Mecanum wheels carry barrel rollers between two rims. This is the outer rim for the left side of an indoor vehicle; 200 a year.

Datum: wheel's middle, z outward on its axis, angles anticlockwise seen from outside.
- Eleven rollers, first at 4.5 degrees. Each axis passes radius 75 at z 0, square to the radius, and leans 45 degrees anticlockwise going outward. The roller's envelope is 30 mm in the middle, 66 mm long; at each end a 14 mm bush flange stands out 2 mm more, and runs against a 12 x 0.3 mm washer bonded to the rim.
- Its 6 mm axle needs support from 35.7 mm outward along that axis.
- Tread radius 90; a 4 mm sill must meet the rollers first.
- Inner rim: joint face z 8; 5 mm dowel at 90 degrees, two M4 screws at 30 and 210, all on a 56 mm circle.
- Shaft: pilot 39 mm; six M5 screws on the same circle from 0 degrees; their seat at z 16.
- Cap: 84 mm spigot, eight M4 screws on a 74 mm circle from 0 degrees.
- Load: 1.6 kN on one roller, anywhere along it.

Eleven twisted teeth would need long five-axis milling. Investment casting in A356 forms them with the dish in one piece. The joint face, floor and bores are then turned, and the axle holes are drilled in an indexing jig.

Each tooth sweeps out from the dish as a ridge and ends in a face square to its roller, 35.7 mm from the roller's middle. The tips stop at radius 85.2. That is 4.8 mm inside the tread, so a 4 mm sill can't touch metal.

The axles sit in blind reamed holes, 5 mm deep, so nothing shows outside. With the load at the roller's near end, one hole takes about 1.5 kN: 1540 / (6 x 5) = 51 MPa.

The floor is 8 mm thick, from z 8 to 16, which gives the M4 threads two diameters. Its dish, 84 mm wide, centres the cap. The teeth are the heaviest places and lie far from the hub, so the first castings need an X-ray there.

The model, in CadQuery:

```python
"""Outer rim left."""

import math
import cadquery as cq

ROLLERS = 11
ROLLER_SLANT, ROLLER_START = 45, 4.5  # the first roller's angle from a hub screw
ROLLER_CIRCLE = 75  # wheel's axis to roller's axis
BUSH_BORE = 6
SEAT = 35.7  # roller's middle to a tooth's face: 0.4 of end play a side
AXLE_HOLD = 5
RIM_R, RIM_PARTING, RIM_LAND = 66.5, 30, 0.8  # valleys between the teeth; the upright land runs all round
DISH_R, DISH_LAND, DISH_MOUTH = 42, 23, (59, 38.5)
RIM_JOINT, OUTER_FLOOR = 8, 8  # where the rims meet, and the thickness of the floor
PILOT_D, HUB_PCD = 39, 56
CAP_PCD = 74
TOOTH_R = 85.2  # the tips stay 4.8 inside the tread, so that a sill of 4 meets a roller first from any side
TOOTH = [  # sections from tip to root: x; the y of leading edge, both ridges, trailing edge and keel; the z of ridges and keel
    (83, 24.6, 25.4, 26.6, 28.4, 26.4, 31.6, 23.4),
    (78, 21.4, 25, 30.4, 34.6, 29.2, 34, 20.4),
    (70, 20.8, 25.4, 33, 39.6, 30.6, 35.2, 19.4),
    (60, 21.8, 27.6, 35.4, 43.2, 31.6, 35.4, 20.6),
    (48, 25.4, 32, 38.6, 47.2, 34, 35.4, 22.6),
    (34, 32, 38, 42, 50.4, 39, 35, 26)]
DOWEL_D = 5
CLEAR = {5: 5.5}
LEAD_IN = 0.4

ROLLER_AXIS = cq.Vector(0, math.sin(math.radians(ROLLER_SLANT)), math.cos(math.radians(ROLLER_SLANT)))
RIM_LIP = ((49, 16), (58, 23.5), (RIM_R, RIM_PARTING - 1.5), (RIM_R, RIM_PARTING + 1.5), (50, 34), (0, 34))
BACK_R = 48


def rim_tooth():
    """One tooth: a ridge that sweeps out from the dish to a rounded tip, with a face square to its roller."""
    low, high = RIM_PARTING - RIM_LAND, RIM_PARTING + RIM_LAND
    sections = [
        cq.Wire.makePolygon(
            [cq.Vector(x, y, z) for y, z in ((lead, low - 1), (keel, bottom), (trail, low), (trail, high), (ridge_b, top), (ridge_a, top), (lead, high))],
            close=True)
        for x, lead, ridge_a, ridge_b, trail, keel, top, bottom in TOOTH]
    beyond_face = (
        cq.Workplane(cq.Plane(ROLLER_AXIS * SEAT, (1, 0, 0), ROLLER_AXIS))
        .rect(200, 200)
        .extrude(50)
    )
    return (
        cq.Workplane(obj=cq.Solid.makeLoft(sections))
        .intersect(beyond_face)
        .intersect(cq.Workplane("XY").circle(TOOTH_R).extrude(DISH_MOUTH[1]))
        .cut(axle_bore())
    )


def axle_bore():
    """The reamed blind hole for an axle, square to the tooth's face."""
    r, drill = BUSH_BORE / 2, BUSH_BORE - 0.2
    depth = AXLE_HOLD + 0.5
    seat = cq.Vector(ROLLER_CIRCLE, 0, 0) + ROLLER_AXIS * SEAT
    return (
        cq.Workplane(cq.Plane(seat, (1, 0, 0), cq.Vector(1, 0, 0).cross(ROLLER_AXIS)))
        .polyline([(0, 0), (r, 0), (r, AXLE_HOLD), (drill / 2, AXLE_HOLD), (drill / 2, depth), (0, depth + 0.3 * drill)])
        .close()
        .revolve(360, (0, 0, 0), (0, 1, 0))
    )


def rim_casting():
    """A dished rim with its teeth."""
    face = RIM_JOINT + OUTER_FLOOR
    back = ((0, RIM_JOINT), (BACK_R, RIM_JOINT), (BACK_R, RIM_LIP[0][1] - 1))
    section = (
        cq.Sketch()
        .polygon([*back, *RIM_LIP, back[0]])
        .vertices(cq.selectors.NearestToPointSelector((*RIM_LIP[0], 0)))
        .fillet(1.5)
    )
    tooth = rim_tooth().val()
    teeth = (
        cq.Workplane("XY")
        .polarArray(0, ROLLER_START, 360, ROLLERS)
        .eachpoint(lambda place: tooth.moved(place))
    )
    dish = (
        cq.Workplane("XZ")
        .polyline([(0, face), (DISH_R, face), (DISH_R, DISH_LAND), DISH_MOUTH, (0, DISH_MOUTH[1])])
        .close()
        .revolve(360, (0, 0, 0), (0, 1, 0))
    )
    return (
        cq.Workplane("XZ")
        .placeSketch(section)
        .revolve(360, (0, 0, 0), (0, 1, 0))
        .union(teeth)
        .cut(dish)
    )


# pilot, hub screws, ties and cap screws; threads are drawn at their major diameter
rim = (
    rim_casting()
    .copyWorkplane(cq.Workplane("XY", origin=(0, 0, RIM_JOINT + OUTER_FLOOR)))
    .pushPoints([(0, 0)])
    .hole(PILOT_D)
    .polarArray(HUB_PCD / 2, 0, 360, 6)
    .hole(CLEAR[5])
    .polarArray(HUB_PCD / 2, 30, 360, 2)
    .hole(4)
    .polarArray(CAP_PCD / 2, 0, 360, 8)
    .hole(4)
)

# the dowel's seat, with its lead-in where the rims meet
result = (
    rim.copyWorkplane(cq.Workplane(cq.Plane((0, 0, RIM_JOINT), (1, 0, 0), (0, 0, -1))))
    .pushPoints([(0, -HUB_PCD / 2)])
    .cskHole(DOWEL_D, DOWEL_D + 2 * LEAD_IN, 90)
)
```
